Two vertical slides in a placement head spring upward and need a common upper stop. Design the post that carries its rubber buffer. Distances are forward from the mounting plate's face.

The post stands on that face, over an M5 thread 6 deep. An M5 × 20 button-head screw, head 9.5 across, goes through it. The buffer is a rubber ring with a 7 bore, 11 outside and 7 long. The slides strike it from below between 8.5 and 14.5, so the rubber must cover that range and must not creep off.

A normal stop gives about 36 N. A slide released by a power cut may squeeze the rubber solid; allow 300 N. Indoor use, two shifts a day, 600 posts a year.

The rubber has to cover 8.5 to 14.5 mm from the plate. I place it from 7.8 to 14.8, which sets the whole post.

It is turned from 6061-T6 bar and faced to length in a second chucking, then anodised. The base is 11 across and 7.8 long, flush with the buffer's outside, and its shoulder backs the rubber. The neck is 7 across and 7 long, the buffer's own length. The screw's 9.5 head rests on the neck's end and overlaps the ring by 1.25 all round, so the rubber can't walk off and isn't crushed by the screw.

At 14.8 long, the M5 × 20 screw enters the plate by 5.2 of its 6 mm. The bore is 5.1.

With 300 N centred 11.5 from the plate, the neck's root sees 300 × 3.7 = 1110 N mm. That is about 46 MPa even without help from the screw. A 0.1 chamfer leads the buffer on.

The neck's end is a narrow seat for the screw. The fillet under the head may be 5.7 across and would foul a sharp-edged 5.1 bore, so I countersink that mouth to 5.7. With the neck's chamfer at only 0.1, this leaves a seat of 10.8 mm². A 0.3 chamfer would leave 6.7 mm², and 2 kN on that is some 300 MPa, where 6061-T6 yields at 276. The seat is still too weak for a fully tightened screw: the usual 5 N m puts about 5 kN on it, some 460 MPa. Tighten the screw to 2 N m, no more: about 2 kN, or 185 MPa on the seat. That still holds the post down with 2000 × 5.5 = 11000 N mm, against the 300 × 11.5 = 3450 N mm that would tip it.

The model, in CadQuery:

```python
"""Stop bush. The buffer sits on its neck, between the shoulder and the screw's head."""

import cadquery as cq

EDGE = 0.1  # leads the buffer on, and leaves the screw a seat that bears 2 N m, no more
STOP_D = 11
STOP_L = 14.8
STOP_BORE, STOP_NECK, BUFFER_L = 5.1, 7, 7
STOP_SINK = 5.7  # clears the fillet under the screw's head

bush = (
    cq.Workplane("XY")
    .circle(STOP_D / 2)
    .extrude(STOP_L - BUFFER_L)
    .faces(">Z")
    .workplane()
    .circle(STOP_NECK / 2)
    .extrude(BUFFER_L)
    .faces(">Z")
    .edges()
    .chamfer(EDGE)
    .faces(">Z")
    .workplane()
    .cskHole(STOP_BORE, STOP_SINK, 90)
)

result = bush
```
